The doors of a delivery robot wrap its corners and show no hinges. Two hidden arms carry each door, 1600 arms a year. Plan sizes are from the pivot: X right, Y forward, for a rear left door.

- Pivot: a 6 mm pin with two flanged bushes, 8 outside, in a clevis slot 12 high. The slot also holds two 1 mm flanges and a spring that needs 2. Its floor lies at Y -8 and should stop the door at 105 degrees.
- Door: two M5 screws at X -128, Y 68 and 98.
- Door skin's inside: faces at X -140 and Y -23, joined by a 58 radius.
- Fixed end panel: its edge ends in a corner at X -27, Y -15. The arm passes it in a notch 12 high, and must clear the corner as the door swings anticlockwise.

A door weighs 2.5 kg, with its centre about 180 from the pivot.

The arm has to reach round a fixed edge without touching it at any angle, so the neck is an arc about the pivot. The panel's corner lies 30.9 from the pivot and the arc's inside is at 32.5, which leaves 1.6 throughout the swing. Beyond the neck, the arm follows the door's corner, 2 mm inside the skin.

The slot leaves 8 mm for the arm. It is flat, so I cut it from 8 mm S355 by laser, drill the screw holes and ream the eye for its bushes. If one arm carried the whole door, 25 N at 180 mm would give 4.5 N m, or 42 MPa in the 10 mm neck.

A spoke 16 wide joins eye and neck. At 105 degrees its side lies flat on the slot's floor and stops the door. The eye is only 15 across, so it turns 0.5 clear of that floor.

The part in FreeCAD (millimetres):

```python
"""Hinge arm. A gooseneck that carries the door round the end panel's edge; origin: the pivot."""

import math

import FreeCAD as App
import Part
from FreeCAD import Vector

CORE_W, CORE_R = 456, 50  # rim and end panels
CORE_L = 626  # length
SKIN_T = 3
PROUD = 11  # doors and side panels, over the core
HINGE_BUSH = (6, 8, 4, 12, 1)
PIVOT = (-96, -298)
DOOR_SWING = 105
ARM_T, ARM_W, NECK_R, NECK_END, ARM_BAND, ARM_SCREW_Y, DOOR_SCREW_X = 8, 16, (32.5, 42.5), 208, 11, (-230, -200), -224
EYE_D, SPOKE_TAPER = 15, 12  # the eye turns clear of the block's floor; the spoke widens to its stop face so far from the pivot
CLEAR = {3: 3.4, 4: 4.5, 5: 5.5, 6: 6.6, 8: 9}
HALF_W, HALF_L = CORE_W / 2, CORE_L / 2


def at(angle, along, across=0):
    """Point so far along a ray from the pivot, and so far to its left."""
    return App.Rotation(Vector(0, 0, 1), angle).multVec(Vector(along, across, 0))


def line(*points):
    return Part.makePolygon(list(points)).Edges


def arc(start, middle, end):
    return Part.Arc(start, middle, end).toShape()


def upright(shape, points):
    """The upright edges through the points, of a shape centred on z = 0."""
    return [e for e in shape.Edges if any(e.CenterOfMass.distanceToPoint(p) < 0.01 for p in points)]


rest = 180 - DOOR_SWING  # wide open, its spoke lies on the block's floor
centre = Vector(CORE_R - HALF_W - PIVOT[0], CORE_R - HALF_L - PIVOT[1], 0)
outside = CORE_R + PROUD - SKIN_T - 2
inside = outside - ARM_BAND
x, y, end = centre.x - outside, centre.y - outside, ARM_SCREW_Y[1] + 10 - PIVOT[1]
foot = ARM_SCREW_Y[0] - 10 - PIVOT[1]

# where the spoke and the band meet the neck
tip = at(rest, math.sqrt(NECK_R[1]**2 - (ARM_W / 2)**2), -ARM_W / 2)
roots = (
    Vector(-math.sqrt(NECK_R[1]**2 - (y + ARM_BAND)**2), y + ARM_BAND, 0),
    at(rest, math.sqrt(NECK_R[0]**2 - (ARM_W / 2)**2), ARM_W / 2),
    Vector(x + ARM_BAND, foot, 0),
)
neck_end = at(NECK_END, NECK_R[0])
eye = (at(rest, 0, -EYE_D / 2), at(rest, 0, EYE_D / 2))
pad = (Vector(x + 2 * ARM_BAND, foot, 0), Vector(x + 2 * ARM_BAND, end, 0), Vector(x, end, 0))
bend_in = (Vector(centre.x, y + ARM_BAND, 0), Vector(x + ARM_BAND, centre.y, 0))
bend_out = (Vector(x, centre.y, 0), Vector(centre.x, y, 0))

outline = Part.Wire([
    *line(eye[0], at(rest, SPOKE_TAPER, -ARM_W / 2), tip),
    arc(tip, at(135, NECK_R[1]), roots[0]),
    *line(roots[0], bend_in[0]),
    arc(bend_in[0], centre + at(225, inside), bend_in[1]),
    *line(bend_in[1], roots[2], *pad, bend_out[0]),
    arc(bend_out[0], centre + at(225, outside), bend_out[1]),
    *line(bend_out[1], at(NECK_END, y / math.sin(math.radians(NECK_END))), neck_end),
    arc(neck_end, at(135, NECK_R[0]), roots[1]),
    *line(roots[1], at(rest, SPOKE_TAPER, ARM_W / 2), eye[1]),
    arc(eye[1], at(rest + 180, EYE_D / 2), eye[0]),
])
arm = Part.Face(outline).extrude(Vector(0, 0, ARM_T))
arm.translate(Vector(0, 0, -ARM_T / 2))
arm = arm.makeFillet(3, upright(arm, pad))
arm = arm.makeFillet(2.5, upright(arm, roots))

holes = [Part.makeCylinder(HINGE_BUSH[1] / 2, ARM_T, Vector(0, 0, -ARM_T / 2))]
for v in ARM_SCREW_Y:
    holes.append(Part.makeCylinder(CLEAR[5] / 2, ARM_T, Vector(DOOR_SCREW_X - PIVOT[0], v - PIVOT[1], -ARM_T / 2)))
arm = arm.cut(holes)

result = arm
Part.show(result)
```
